- One of two screws that raise a carriage by 600 mm and must hold it without power. Thread: Tr 50 × 8, right hand.
- Datum: z = 0 on the upper face of the jack's bronze wheel, which turns the screw.
- The wheel has a 35 mm bore, 63 deep, with a keyway for a 10 × 8 × 50 key. A retainer below is drawn up by an M16 screw at 33 kN.
- A 30 mm bearing ring at z = 878 to 916 steadies the top. It must take no thrust.
- Two bronze nuts travel together. The loaded one covers z = 65 to 160 at the bottom and ends at z = 766 at the top. The other, an unloaded safety nut, hangs under it and reaches down to z = 17 at the bottom. They can only be put on from above.
- Load: 20 kN downward in work, 49 kN in a jam: downward when lifting, upward when the carriage is driven onto its lower stops.
- The screw is lifted in by an M10 eye.
- Greased, inside a closed column. Twenty a year.

Nuts that come on from above decide the shape: everything over the thread must pass their 42 mm bore. The upper neck is therefore 40 mm and the top journal 30 mm. Apart from the thread, only the collar at the foot keeps the full 50 mm.

That collar stands on the bronze wheel. Less the keyway, its ring is about 960 mm², so 20 kN of load and 33 kN from the retainer give 55 MPa in work. The foot is 62 mm long in the 63 mm bore, so the retainer clamps the wheel before it meets the shaft's end. A jam on the way down pulls the screw up with 49 kN, more than the 33 kN clamp. The M16 then carries it alone, which an 8.8 screw does: its proof load is 91 kN.

C45 bar is turned at both ends, then threaded between chuck and centre from z = 24 to 776. The 8 mm lead gives 3.2 degrees, well below the friction angle, so the screw holds its load. Taken as a pinned column 900 mm long with a 41 mm core, it buckles at about 355 kN, seven times the jam.

The top journal is longer than the bearing ring and 0.02 mm smaller, so the ring finds its own height before it is locked.

CAD program (CadQuery, mm):

```python
"""Lift screw."""

import math
import cadquery as cq


def tan(degrees):
    return math.tan(math.radians(degrees))


PITCH = {5: 0.8, 6: 1, 8: 1.25, 10: 1.5, 12: 1.75, 16: 2, 20: 2.5}
LEAD_IN = 1  # chamfer of bores, spigots and shaft ends
BASE_T = 20
BEARING_RIB_T = 20
STROKE, OVERRUN = 600, 3  # the controller stops at the stroke's ends, the limit switches trip 1 past them, the buffers stand 2 further on
LIFT = (-OVERRUN, STROKE + OVERRUN)
SCREW_D, LEAD, FLANK, THREAD_PLAY = 50, 8, 15, 0.15  # Tr 50 x 8, ISO 2904
SCREW_CORE = SCREW_D - LEAD - 1
SCREW_THREAD, SCREW_NECK, SCREW_TOP, SCREW_TAP = (24, 776), 40, 920, 22  # from the shoulder on the jack; M10 in its top for a lifting eye
SCREW_COLLAR = 8  # of the bar's full size; it stands on 960 mm2 of the jack's bronze wheel: 55 MPa with the rated load and the M16's pull
FOOT_JOURNAL, FOOT_PLAY, FOOT_JOURNAL_L, TOP_JOURNAL, TOP_PLAY, SCREW_KEY_Z = 35, 0.03, 62, 30, 0.02, -31
FOOT_TAP = 33
JACK_PAD = (210, 220, 22)
SHIM_T = 2
PAD_BOTTOM = BASE_T + SHIM_T
JACK_TOP = 132
JACK_Z = PAD_BOTTOM + JACK_PAD[2]
SCREW_Z = JACK_Z + JACK_TOP
NUT_L = 95
SAFETY_Z = SCREW_Z + 2.5 * LEAD
NUT_Z = SAFETY_Z + 6 * LEAD
ARM_T = 60
ARM_Z = NUT_Z + NUT_L
BUFFER_H = 30
BEARING_RIB_Z = ARM_Z + ARM_T + LIFT[1] + BUFFER_H
TOP_FLOAT = 4
TOP_JOURNAL_Z = BEARING_RIB_Z + BEARING_RIB_T - TOP_FLOAT - SCREW_Z
KEYS = {"shaft": (8, 7, 32, 4), "screw": (10, 8, 50, 5), "pinion": (16, 10, 70, 6), "servo": (6, 6, 40, 3.5)}  # DIN 6885 A: width, height, length, depth in the shaft


def turned(*profile):
    """Revolves a profile of (radius, z) about Z."""
    return cq.Workplane("XZ").polyline(profile).close().revolve(360, (0, 0, 0), (0, 1, 0))


def tapped(d, depth):
    """A blind thread down from the origin, drilled three pitches deeper, with the drill's point."""
    drill = (d - PITCH[d]) / 2
    drilled = depth + 3 * PITCH[d]
    return turned((0, 0), (d / 2, 0), (d / 2, -depth), (drill, -depth), (drill, -drilled), (0, -drilled - drill / tan(59)))


def keyseat(key, d, z):
    """A key's seat toward +x in a shaft of diameter d on Z."""
    width, _, length, depth = KEYS[key]
    return cq.Workplane("YZ", origin=(d / 2 - depth, 0, z)).slot2D(length, width, 90).extrude(depth + 1)


def groove_half(radius):
    """Half the width of the trapezoidal thread's groove in the screw."""
    return (LEAD / 2 + THREAD_PLAY) / 2 + (radius - (SCREW_D - LEAD / 2) / 2) * tan(FLANK)


def trapezoidal_thread(z0, z1):
    """The right-hand Tr 50 x 8 groove, which passes +x at every whole lead."""
    radii = (SCREW_CORE / 2, SCREW_D / 2 + 0.5)
    turn = (
        cq.Workplane("XZ")
        .polyline([(r, -groove_half(r)) for r in radii] + [(r, groove_half(r)) for r in radii[::-1]])
        .close()
        .sweep(cq.Wire.makeHelix(LEAD, LEAD, sum(radii) / 2), isFrenet=True)
        .val()
    )
    turns = range(math.floor(z0 / LEAD) - 1, math.ceil(z1 / LEAD) + 1)
    return cq.Workplane().newObject([turn.moved(cq.Location((0, 0, k * LEAD))) for k in turns])


SCREW_RUNOUT = (SCREW_D - SCREW_NECK) / 2

foot, neck, top, c = (FOOT_JOURNAL - FOOT_PLAY) / 2, SCREW_NECK / 2, (TOP_JOURNAL - TOP_PLAY) / 2, LEAD_IN
z0, z1 = SCREW_THREAD
screw = turned(
    (0, -FOOT_JOURNAL_L), (foot - c, -FOOT_JOURNAL_L), (foot, c - FOOT_JOURNAL_L), (foot, 0), (SCREW_D / 2, 0), (SCREW_D / 2, SCREW_COLLAR), (neck, SCREW_COLLAR),
    (neck, z0), (SCREW_D / 2, z0 + SCREW_RUNOUT), (SCREW_D / 2, z1 - SCREW_RUNOUT), (neck, z1),
    (neck, TOP_JOURNAL_Z), (top, TOP_JOURNAL_Z), (top, SCREW_TOP - c), (top - c, SCREW_TOP), (0, SCREW_TOP),
)
screw = (
    screw.cut(trapezoidal_thread(z0, z1))
    .cut(keyseat("screw", FOOT_JOURNAL, SCREW_KEY_Z))
    .cut(tapped(10, SCREW_TAP).translate((0, 0, SCREW_TOP)))
    .cut(tapped(16, FOOT_TAP).rotate((0, 0, 0), (1, 0, 0), 180).translate((0, 0, -FOOT_JOURNAL_L)))
)

result = screw
```
